This is the body of a robot arm's last link but one. It joins the wrist-pitch drive to the tool-roll drive, which stand square to each other.

- Datum: the crossing of the two axes.
- Roll drive: its flange, 84 mm in diameter, seats 133 mm along the roll axis. Six M3 screws on 74 mm and a 4 mm pin hold it. Its 64 mm body needs centring, and it reaches 90 mm back from the seat.
- The next link turns with its face at 150.5 mm. A lip seal, 97 mm inside and 101 mm outside, is bonded to this part's front end and bears on that face.
- Pitch drive: 74 mm in diameter. It enters from the side through a stub of 101 mm outside diameter, whose seat lies 58 mm from the roll axis, and reaches 89 mm inward.
- The rear end must open for wiring and close against rain.
- The link before this one lies 80 mm from the pitch axis. The rear end swings past it with its cover on, 110° each way.
- Load: 120 N m at the pitch axis at peak. Weight here burdens every joint before it.
- Four a year.

Both drives have to fit inside one light shell. A round tube does this: 106 mm outside and 94 mm inside, turned from 6061-T6, which welds to the side stub. At 120 N m the full section sees under 3 MPa, so strength doesn't set the 6 mm wall. The rear cover's M3 threads do: they leave 1.5 mm of metal on each side.

The front has a ring 14 mm thick with a 64.04 mm bore that centres the roll drive. It is deep enough for M3 threads of 9 mm and the pin's 7 mm hole. A skirt runs on to 148.5 mm round the flange and leaves a 2 mm gap to the next link, which the lip seal closes. Its 85 mm bore clears the flange by 0.5 mm all round, which leaves an end 10.5 mm wide, ample for that seal.

A 75 mm side opening lets the pitch drive in. The tube ends 53 mm behind the pitch axis, 2.5 mm past the stub's 50.5 mm radius. It can't be much longer: with a cover 3 mm thick and 110 mm in diameter, its rear edge swings at 78.5 mm, 1.5 mm clear of the link before.

The opening is milled before welding. The front seat and its bore keep 0.5 mm for a finishing cut after welding, set square to the stub's seat, as the bore has only 0.04 mm of play. The screw and pin holes follow in a jig, so that the heat can't shift any of them.

The part in build123d (millimetres):

```python
"""Wrist tube."""

import math
from types import SimpleNamespace as Sizes
from build123d import *

PITCH = {3: 0.5, 4: 0.7, 5: 0.8, 6: 1, 8: 1.25, 10: 1.5, 12: 1.75, 16: 2, 20: 1.5}  # ISO coarse threads; M20 x 1.5 is that of cable glands
CORE = {3: 2.5, 4: 3.3, 5: 4.2, 6: 5, 8: 6.8, 10: 8.5, 12: 10.2, 16: 14, 20: 18.5}  # tap drills
LEAD_IN = 0.5  # chamfer on seats, spigots and shaft ends
SLIP = 0.04
PILOT = 2.5
SEAL_GAP = 2
CAN_FLOOR = 9
ENCODER_H = 11.5
SLEEVE_HEAD = 4
BRAKE_PILOT = 2  # how deep the brake stands in the can, and the encoder's reader in the brake
PIN_DEPTH = 5
TEN_SCREWS = (30, 60, 90, 120, 150, 210, 240, 270, 300, 330)  # the pitch drive's flange has twelve holes; the two over the thinnest part of the side stub stay empty


def cartridge(**given):
    """The catalogue sizes of reducer, motor, bearing and brake, and the heights that follow from them."""
    j = Sizes(**given)
    j.low = j.outz - SLEEVE_HEAD - 0.5 - j.length  # the reducer's input end
    j.mate = j.outz - PILOT  # face of the link that the output carries
    j.skirt = j.mate - SEAL_GAP
    j.coil_top = j.low - 3.5
    j.stack_top = j.coil_top - (j.coil - j.stack) / 2
    j.floor = j.coil_top - j.coil - 1.5
    j.rear = j.floor - CAN_FLOOR
    j.tail = j.rear - j.brake_h - ENCODER_H
    j.can_pcd, j.brake_pcd = (j.body + j.stator) / 2, min(j.brake - 8, math.floor(j.stator - 2 * j.rim - j.lead))
    j.stub_d, j.sleeve, j.passage = j.bearing_d - 1, j.bearing_d - 5, j.shaft + 7.5
    j.can_end, j.reader_pilot = j.rear - BRAKE_PILOT, j.stub_d + 14
    j.tail_bearing, j.tail_od = {20: ("6704", 27), 15: ("6702", 21)}[j.sleeve]
    j.pin, j.pin_l = j.screw + 1, 16 if j.ft > 10 else 12  # clocks the housing
    return j


SIZE20 = cartridge(size=20, ratio=160, od=95, ft=8, pcd=84, screw=3, screw_l=14, angles=TEN_SCREWS, body=74, depth=25.5, outz=19, length=46, bore=21,
                   shaft=26, outd=62, opcd=46, on=8, om=4, clock=22.5, pin_at=90, ind=34, stator=60, stack=10, coil=19, gap_d=43, rotor_bore=33, rim=1.8, bearing="6804", bearing_d=20, bearing_od=32,
                   brake=58, brake_h=13, can_screw=3, can_screw_l=45, lead=5, seal=(97, 101), grams=(938, 276, 120, 140, 54, 200), motor_nm=0.5, brake_nm=0.8, gear_nm=64, rated=55, peak=120, speed=60)
SIZE17 = cartridge(size=17, ratio=100, od=84, ft=7, pcd=74, screw=3, screw_l=14, angles=(30, 90, 150, 210, 270, 330), body=64, depth=28.5, outz=20, length=51, bore=19,
                   shaft=24, outd=54, opcd=40, on=6, om=3, clock=0, pin_at=270, ind=32, stator=50, stack=8, coil=16, gap_d=35, rotor_bore=26, rim=1.6, bearing="6804", bearing_d=20, bearing_od=32,
                   brake=50, brake_h=13, can_screw=3, can_screw_l=45, lead=4.5, seal=(97, 101), grams=(680, 200, 120, 85, 33, 140), motor_nm=0.25, brake_nm=0.4, gear_nm=51, rated=17, peak=50, speed=60)
WALL = 6
WRIST_TUBE = Sizes(d=106, back=-53, side_seat=58, branch=101, seat=133)
DOWN = (Align.CENTER, Align.CENTER, Align.MAX)
FLIP, HALF_TURN = Rot(180, 0, 0), Rot(0, 0, 180)


def frame(origin=(0, 0, 0), z=(0, 0, 1), x=None):
    return Plane(origin=origin, x_dir=x, z_dir=z).location


def polar(pcd, angles, z=0.0):
    return [Pos(pcd / 2 * math.cos(math.radians(a)), pcd / 2 * math.sin(math.radians(a)), z) for a in angles]


def ring(pcd, count, z=0.0, start=0.0):
    return polar(pcd, [start + 360 * k / count for k in range(count)], z)


def on(place, spots):
    return [place * spot for spot in spots]


def under(spots):
    return [spot * FLIP for spot in spots]


def outline(points, plane=Plane.XY):
    with BuildSketch(plane) as sketch:
        with BuildLine():
            Polyline(*points, close=True)
        make_face()
    return sketch.sketch


def turned(*corners):
    """Half the section of a round piece, from its corners (diameter, z) or (diameter, z, chamfer)."""
    flat, points = [Vector(c[0] / 2, c[1]) for c in corners], []
    for k, (corner, here) in enumerate(zip(corners, flat)):
        sides = (flat[k - 1], flat[(k + 1) % len(flat)])
        points += [here + (side - here).normalized() * corner[2] for side in sides] if len(corner) > 2 else [here]
    return outline([(p.X, p.Y) for p in points], Plane.XZ)


def holes(spots, d, depth):
    """Holes that go down from each spot."""
    with Locations(*spots):
        Cylinder(d / 2, depth, align=DOWN, mode=Mode.SUBTRACT)


def tapped(spots, m, depth):
    """Blind threads, with the tap drill's run-out under them."""
    holes(spots, m, depth)
    holes(spots, CORE[m], depth + 2 * PITCH[m])


def flange_spots(j, z):
    return polar(j.pcd, j.angles, z)


def flange_pin(j, z):
    return polar(j.pcd, [75], z)


def side_seat(x):
    """The seat of a cartridge that lies across a tube."""
    return frame((x, 0, 0), (1, 0, 0), (0, 0, 1))


def cap_spots(d, z):
    return ring(d - WALL, 6, z, 30)


tube, j = WRIST_TUBE, SIZE17
with BuildPart() as link:
    revolve(turned((tube.d - 2 * WALL, tube.back, LEAD_IN), (tube.d, tube.back), (tube.d, tube.seat + j.skirt), (j.od + 1, tube.seat + j.skirt), (j.od + 1, tube.seat), (j.body + SLIP, tube.seat, LEAD_IN),
                   (j.body + SLIP, tube.seat - 14), (tube.d - 2 * WALL, tube.seat - 14)), Axis.Z)
    holes([side_seat(tube.d / 2)], SIZE20.body + 1, tube.d / 2)
    tapped(flange_spots(j, tube.seat), j.screw, 9)
    holes(on(HALF_TURN, flange_pin(j, tube.seat)), j.pin, PIN_DEPTH + 2)
    tapped(under(cap_spots(tube.d, tube.back)), 3, 7)

result = link.part
```
